Cover for the elbow motor of a welding robot, which stands well out of its housing.
- The housing ends in a flat ring, 184 mm outside and 170 mm inside; this face and its axis are the datum.
- Four M4 threads, 10 mm deep, lie on a 173 mm circle, at 45° to the motor's sides. Each has a boss 12 mm across, flush with the face, which stands into the ring's bore.
- The motor's brake, 72 mm across, reaches 21 mm beyond the face, and its encoder, 58 mm across, reaches 51 mm.
- The encoder's lead loops out to 60 mm from the axis, 28 mm beyond the face.
- The cap rides on the moving arm, so each gram loads the shoulder. It meets spatter, dust and occasional knocks.
- It must come off without disturbing the motor.
- Yearly need: 400.

The motor stands 51 mm proud, so the cap has to be deep, yet light enough to ride on the arm. A356 cast in sand gives a knock-proof shell at 400 a year without the cost of a die.

I make it a cone on a flat flange. The cone narrows from 158 mm at the flange to about 114 mm near the top, which follows the motor's own steps and draws from the sand. It is 66 mm high with a 4 mm roof, so 11 mm remains over the encoder. The side wall is 4 to 5 mm thick, and at the lead's height the inside radius is about 66 mm.

The flange is 190 mm across and 6 mm thick. It puts the screws outside the cone, where a straight key reaches them. Their heads sink 2 mm and leave 4 mm of metal underneath. A bead of flange sealant between flange and ring keeps the dust out. The flange overhangs the ring by 3 mm, which gives a hold to break the bead when the cap comes off.

CAD program (FreeCAD, mm):

```python
"""Elbow cap."""

import math
import FreeCAD as App
import Part
from FreeCAD import Vector

STOCK = 2.5  # left on a casting's machined faces
CLEAR = {3: 3.4, 4: 4.5, 5: 5.5, 6: 6.6, 8: 9, 10: 11}
HEAD = {3: 5.5, 4: 7, 5: 8.5, 6: 10, 8: 13, 10: 16}


def circle_of(pcd, count, start=0.0, centre=(0, 0)):
    return [polar(pcd / 2, start + k * 360 / count, centre) for k in range(count)]


def polar(r, angle, centre=(0, 0)):
    return centre[0] + r * math.cos(math.radians(angle)), centre[1] + r * math.sin(math.radians(angle))


def outline(points):
    """A closed half section through corners (radius, height) or (radius, height, fillet)."""
    spots, turns = [Vector(p[0], 0, p[1]) for p in points], []
    for k, p in enumerate(points):
        here = spots[k]
        if len(p) < 3:
            turns.append((here, None, here))
            continue
        r = p[2]
        a = (spots[k - 1] - here).normalize()
        b = (spots[(k + 1) % len(spots)] - here).normalize()
        half = a.getAngle(b) / 2
        middle = here + (a + b).normalize() * (r / math.sin(half) - r)
        turns.append((here + a * (r / math.tan(half)), middle, here + b * (r / math.tan(half))))
    edges = []
    for (start, middle, end), following in zip(turns, turns[1:] + turns[:1]):
        if middle is not None:
            edges.append(Part.Arc(start, middle, end).toShape())
        edges.append(Part.LineSegment(end, following[0]).toShape())
    return Part.Face(Part.Wire(edges))


def turn(points):
    """Revolves the half section (radius, height) about z."""
    return outline(points).revolve(Vector(0, 0, 0), Vector(0, 0, 1), 360)


def face_off(shape, r=400, height=2 * STOCK):
    """Takes the machining stock off the underside, at z = 0."""
    return shape.cut(Part.makeCylinder(r, height, Vector(0, 0, -height)))


def drill(shape, spots, z, m, depth, sunk):
    """Sinks clearance holes, with their counterbores, down from z."""
    tools = []
    for x, y in spots:
        tools.append(Part.makeCylinder(CLEAR[m] / 2, depth, Vector(x, y, z - depth)))
        tools.append(Part.makeCylinder((HEAD[m] + 1.5) / 2, sunk, Vector(x, y, z - sunk)))
    return shape.cut(tools)


CAP_WALL = 4
CAP_3_FLANGE_R, CAP_3_FLANGE_T, CAP_3_R, CAP_3_TOP_R, CAP_3_H = 95, 6, 79, 54, 66
CAP_3_SPOTS = circle_of(173, 4, 45)


def elbow_cap_outer():
    return turn([(0, -STOCK), (CAP_3_FLANGE_R + 0.3, -STOCK), (CAP_3_FLANGE_R, CAP_3_FLANGE_T, 1.5), (CAP_3_R, CAP_3_FLANGE_T, 2), (CAP_3_TOP_R + 3, CAP_3_H, 7), (0, CAP_3_H)])


def elbow_cap_room():
    return turn([(0, -STOCK), (CAP_3_R - 2, -STOCK), (CAP_3_TOP_R, CAP_3_H - CAP_WALL, 4), (0, CAP_3_H - CAP_WALL)])


cap = elbow_cap_outer().cut(elbow_cap_room())
cap = face_off(cap)
cap = drill(cap, CAP_3_SPOTS, CAP_3_FLANGE_T, 4, CAP_3_FLANGE_T + 3, 2)

result = cap
Part.show(result)
```
